Close the bottom of a concrete-levelling machine's welded steel frame, an opening 1,045 mm long and 700 mm wide, and carry an oil tank (under 40 kg full), a 16.5 kg manifold and a 7.5 kg cooler; splashed concrete and wash water must run out. With x from the opening's front edge and y from its centreline, M8 fixings lie at x 397/773, y -10/290 (tank), x 305/505, y -280/-190 (manifold), x 75/275, y 287/337 (cooler) and x 60, y 170 (earth lug), and M6 ones at x 45, y -128/-52 (fuse holder). The tank's 30 mm drain boss comes down at x 705, y -10, four 14 mm hoses pass at x 165 between y -295 and -175, and three more on each side, the outermost of 10 mm, at x 835 between y 255 and 315; 40 frames are built a year.

The load is modest and spread over many feet, so a flat 3 mm sheet of S235 does it, welded to the tubes on all four sides. It is laser-cut, which makes every hole in the same pass and needs no tool at 40 a year.

The sheet is 1,043 x 698 mm, which leaves a gap of 1 mm on each side that the weld bridges. At the opening's full size, 1,045 x 700 mm, it would have no gap and wouldn't drop in where the tubes stand even slightly close. M8 fixings get 9 mm holes and M6 ones 6.6 mm. The front hoses span 134 mm over their outsides, so their way is 130 x 170 mm. Each rear group spans 72 mm and gets 70 x 100 mm. These three openings have 25 mm corner radii, so that a rubber edge trim can follow them and keep the cut edge off the hoses.

The drain boss passes a 50 mm hole with 10 mm free all round. Two 120 mm holes near the centreline, one toward each end, let water and slurry out.

The part in FreeCAD (millimetres):

```python
"""Floor. x = 0 lies 835 mm behind the opening's front edge, y runs from the centreline to the machine's right, and the underside is at z = 0."""

import FreeCAD as App
import Part
from FreeCAD import Vector

SIDES = (-1, 1)  # left, right
CLEAR = {3: 3.4, 4: 4.5, 6: 6.6, 8: 9, 10: 11, 12: 13.5}  # clearance holes
MOTOR_Y = 455
BRAKED_PORTS = (200, 170, 140)  # hose ports of the rear wheel motors, inward from their mounting flange at MOTOR_Y: A, B, brake
RAIL_W = 50
CHASSIS_Y = 400
CHASSIS_FRONT = -885
INNER_Y = CHASSIS_Y - RAIL_W
REAR_MEMBER_X = 235
FLOOR_T = 3
FLOOR_GAP = 1  # to the tube on each side, so that the sheet drops in; the weld bridges it
OIL_AT = (-250, 140)
OIL_FEET = [(x, y) for x in (-188, 188) for y in (-150, 150)]
MANIFOLD_AT = (-430, -235)
MANIFOLD_FEET = [(x, y) for x in (-100, 100) for y in (-45, 45)]
COOLER_AT = (-660, 312)
COOLER_FEET = [(x, y) for x in (-100, 100) for y in (-25, 25)]
DRAIN_AT = (120, -150)
DRAIN_D = 30
HOSE_WAY_X, FRONT_WAY, REAR_WAY, WAY_R = -670, (130, 170), (70, 100), 25
REAR_WAY_Y = MOTOR_Y - BRAKED_PORTS[1]
FUSE_AT = (-790, -90)
FUSE_SCREWS = 76
EARTH_AT = (-775, 170)


def shifted(origin, places):
    return [(origin[0] + x, origin[1] + y) for x, y in places]


def fuse_bolts():
    return shifted(FUSE_AT, [(0, s * FUSE_SCREWS / 2) for s in SIDES])


def way(x, y, size):
    """Cutter for a hose way with rounded corners, centred on x, y."""
    length, width = size
    box = Part.makeBox(length, width, FLOOR_T + 2, Vector(x - length / 2, y - width / 2, -1))
    corners = [e for e in box.Edges if e.BoundBox.ZLength > FLOOR_T]
    return box.makeFillet(WAY_R, corners)


def holes(places, radius):
    """Cutters for round holes through the sheet."""
    return [Part.makeCylinder(radius, FLOOR_T + 2, Vector(x, y, -1)) for x, y in places]


def make_floor():
    front, rear = CHASSIS_FRONT + RAIL_W, REAR_MEMBER_X - RAIL_W / 2
    floor = Part.makeBox(
        rear - front - 2 * FLOOR_GAP,
        2 * (INNER_Y - FLOOR_GAP),
        FLOOR_T,
        Vector(front + FLOOR_GAP, -(INNER_Y - FLOOR_GAP), 0),
    )
    cutters = [way(HOSE_WAY_X, MANIFOLD_AT[1], FRONT_WAY)]  # hose ways and drains
    cutters += [way(0, s * REAR_WAY_Y, REAR_WAY) for s in SIDES]
    cutters += holes([(HOSE_WAY_X, 20), (110, 0)], 60)
    cutters += holes(shifted(OIL_AT, [DRAIN_AT]), DRAIN_D / 2 + 10)
    cutters += holes(fuse_bolts(), CLEAR[6] / 2)
    feet = shifted(OIL_AT, OIL_FEET) + shifted(MANIFOLD_AT, MANIFOLD_FEET) + shifted(COOLER_AT, COOLER_FEET)
    cutters += holes(feet + [EARTH_AT], CLEAR[8] / 2)
    return floor.cut(cutters)


result = make_floor()
Part.show(result)
```
